- The end of a load arm's hanging tube, to which a swivel unit for the gripper is bolted.
- Above: a steel tube, 108 outside with a 4 wall, welded on.
- Below: an aluminium housing with a flange 170 across and 18 thick. It has six M10 threads right through on a 146 circle, and a centring pilot of 98 that stands 4 high.
- The swivel is taken off for service, and must come back centred.
- Load: 3.1 kN hanging, and 1.0 kN m of tilting moment in any direction.
- The swivel's rotary union for the air stands up through the middle, and comes off with the swivel. It is 60 across, with an arm that reaches 47 from the axis.
- 40 a year. The arm is painted after welding.

The bolts sit 19 mm outside the tube's wall, so the flange bends there. With 1.0 kN m the worst bolt pulls 4.6 kN, and the hanging load adds 0.5. Over its sixth of the tube's circumference, 56 mm, a plate 12 thick sees about 71 MPa. Plain S235 is enough.

At 12 thick an M10 x 30 screw also uses the housing's whole 18 mm of thread, which aluminium needs.

The outside matches the housing's 170. Hexagon heads on the 146 circle then stay inside the edge and leave about 10 beside the tube for the seam.

I cut the ring by laser with six 11 mm holes. The bore, 98.4, is what centres the swivel, so it is milled and masked from paint. The face below is skimmed flat in the same setting, after welding, and masked too, since paint there would creep and slacken the screws. A skim of 0.3 raises the stress only to 75 MPa. The union's arm passes the bore with 2 to spare. The bore is slightly smaller than the tube's inside, so the pilot meets the flange and never the seam.

The model, in build123d:

```python
"""Drop flange. Its bore takes the swivel housing's pilot. Bore and lower face are milled and kept free of paint."""

from math import cos, radians, sin
from build123d import *

CLEAR = {5: 5.5, 6: 6.6, 8: 9, 10: 11, 12: 13, 16: 18, 20: 22}
WELD_PLAY = 0.4  # between the housing's pilot and the bore
DROP_FLANGE_T = 12
SWIVEL_FLANGE = 170
SWIVEL_PCD = 146
SWIVEL_SCREWS = 6
SWIVEL_PILOT = 98


def turned_by(point, angle):
    a = radians(angle)
    return point[0] * cos(a) - point[1] * sin(a), point[0] * sin(a) + point[1] * cos(a)


STANDING = (Align.CENTER, Align.CENTER, Align.MIN)


def circle_of(d, count, start=0):
    return [turned_by((d / 2, 0), start + 360 * k / count) for k in range(count)]


def annulus(d, bore):
    with BuildSketch() as sketch:
        Circle(d / 2)
        Circle(bore / 2, mode=Mode.SUBTRACT)
    return sketch.sketch


def boss(d, z0, z1, places=((0, 0),), mode=Mode.ADD):
    """A round boss from z0 to z1 at each place."""
    with Locations(*places):
        with Locations((0, 0, z0)):
            Cylinder(d / 2, z1 - z0, align=STANDING, mode=mode)


def drill(d, places=((0, 0),), depth=None):
    """Holes right through, or so deep under each place."""
    boss(d, -(depth or 2000), 0 if depth else 2000, places, Mode.SUBTRACT)


with BuildPart() as plate:
    extrude(annulus(SWIVEL_FLANGE, SWIVEL_PILOT + WELD_PLAY), DROP_FLANGE_T)
    drill(CLEAR[10], circle_of(SWIVEL_PCD, SWIVEL_SCREWS))

result = plate.part
```
